When our flooded thruster runs in reverse, its shaft tries to pull out of the motor with up to 115 N. This part stops it.

Datum: the running face of the front bush, z away from the motor. The shaft is 5.9 mm across, turns at up to 3,600 rpm and ends at z = 9.9. The bush's face is 26 mm across with a 6 mm bore; grooves leave about 440 mm² of laminate to run on, wetted by sea water. The shaft needs 0.1 mm of end play each way, set at assembly. The cavity is 27 mm across up to z = 7, and 22.7 mm beyond that. The motor goes into it with this part already on, and is drawn out backwards before the part comes off, so a key has free room from the side.

For repair the rotor must come out backwards, so the part has to come off with a hand tool. 320 a year.

The part is a running face and a grip on the shaft. The face is a flange 26 mm across, the same as the bush, so the whole laminate works: 115 / 440 = 0.26 MPa. It is ground after turning, because laminate wears quickly on turning marks, and is 2 mm thick.

Behind it a 12 mm hub makes the part 9 mm long in all, just short of the shaft's end. One M4 set screw holds it. Tightened to 1 N m it presses with about 1.25 kN; friction of 0.15 on both sides of the shaft then holds some 375 N, three times the thrust. The screw stands 5.5 mm from the face, clear of the flange. A set screw also lets the fitter slide the collar to the right play before fixing it.

The bore is 6 mm, an easy slide on the shaft. Stainless 316, passivated, stands the sea water.

CAD program (FreeCAD, mm):

```python
"""Shaft collar. Its ground flange takes the thrust astern to the front bush."""

import FreeCAD as App
import Part
from FreeCAD import Vector

LEAD_IN = 0.5
LEFT = Vector(-1, 0, 0)
BUSH_BORE = 6
THRUST_D = 26
RUNNER_T = 2
COLLAR_D, COLLAR_L, COLLAR_SCREW_Z = 12, 9, 5.5


def drilled(holes):
    """What these holes take away."""
    cuts = []
    for at, along, d, depth in holes:
        cuts.append(Part.makeCylinder(d / 2, depth + 1, at - along, along))
    return cuts


# at, along, d, depth; a tapped one is d across to its depth
COLLAR_HOLES = [(Vector(COLLAR_D / 2, 0, COLLAR_SCREW_Z), LEFT, 4, (COLLAR_D - BUSH_BORE) / 2 + 1)]

flange = Part.makeCylinder(THRUST_D / 2, RUNNER_T)
body = Part.makeCylinder(COLLAR_D / 2, COLLAR_L - LEAD_IN - RUNNER_T, Vector(0, 0, RUNNER_T))
lead_in = Part.makeCone(COLLAR_D / 2, COLLAR_D / 2 - LEAD_IN, LEAD_IN, Vector(0, 0, COLLAR_L - LEAD_IN))
bore = Part.makeCylinder(BUSH_BORE / 2, COLLAR_L + 2, Vector(0, 0, -1))

collar = flange.multiFuse([body, lead_in]).removeSplitter()
collar = collar.cut([bore] + drilled(COLLAR_HOLES))

result = collar
Part.show(result)
```
